Rain must stay out of a battery compartment with a hinged lid that is opened before every flight.

- The lower face is flat round an opening 225 mm long and 217 mm wide with round ends, and reaches a radius of 123 mm.
- The upper face, on the lid, is a flat ring from 108.5 to 121 mm radius. The seal is fixed to this one.
- Shut, the faces are 4 mm apart.
- The hinge is at the middle of one long side: its leaf, 24 mm wide, starts 114 mm from the centre.
- The battery fills the opening almost to its edge, so nothing may hang over it.
- The seal may push the lid up with 80 N at most, but needs some push to keep the catch from rattling.
- 400 a year.

Between the opening's edge at 108.5 mm and the hinge at 114 mm there is 5.5 mm. A strip 5 mm wide fits inside the hinge and runs round unbroken, with no joint to leak. Its inner edge follows the opening exactly, 225 x 217 mm, so it stays clear of the battery.

I die-cut it in one piece from soft closed-cell EPDM foam with an adhesive back. Closed cells do not soak up water, and a cut ring needs no mould.

Free, the foam is 5.5 mm thick; shut, the 4 mm gap squeezes it by 27%. At about a quarter this grade pushes back with 14 kPa. The ring covers some 3,570 mm², so the push is about 50 N: well under 80, and enough to keep the catch tight. Its long way must lie parallel to the hinge when it is stuck on.

CAD program (OpenSCAD, mm):

```openscad
// Lid seal. Soft closed-cell EPDM (14 kPa at a quarter), self-adhesive, as it is when free. Its push keeps the lid's catch tight.

$fn = 360;

HATCH_D = 217;
HATCH_L = 225;  // along the pack, whose upper corners stand in the hatch's rim
SEAL_T = 5.5;
SEAL_W = 5;  // one unbroken ring inside hinge and catch; the 4 mm gap squeezes it by 27%, and it pushes back with 50 N

eps = 0.01;

module slot(length, width) {
    hull()
        for (side = [-1, 1])
            translate([side * (length - width) / 2, 0])
                circle(d = width);
}

difference() {
    linear_extrude(height = SEAL_T)
        slot(HATCH_L + 2 * SEAL_W, HATCH_D + 2 * SEAL_W);
    translate([0, 0, -eps])
        linear_extrude(height = SEAL_T + 2 * eps)
            slot(HATCH_L, HATCH_D);
}
```
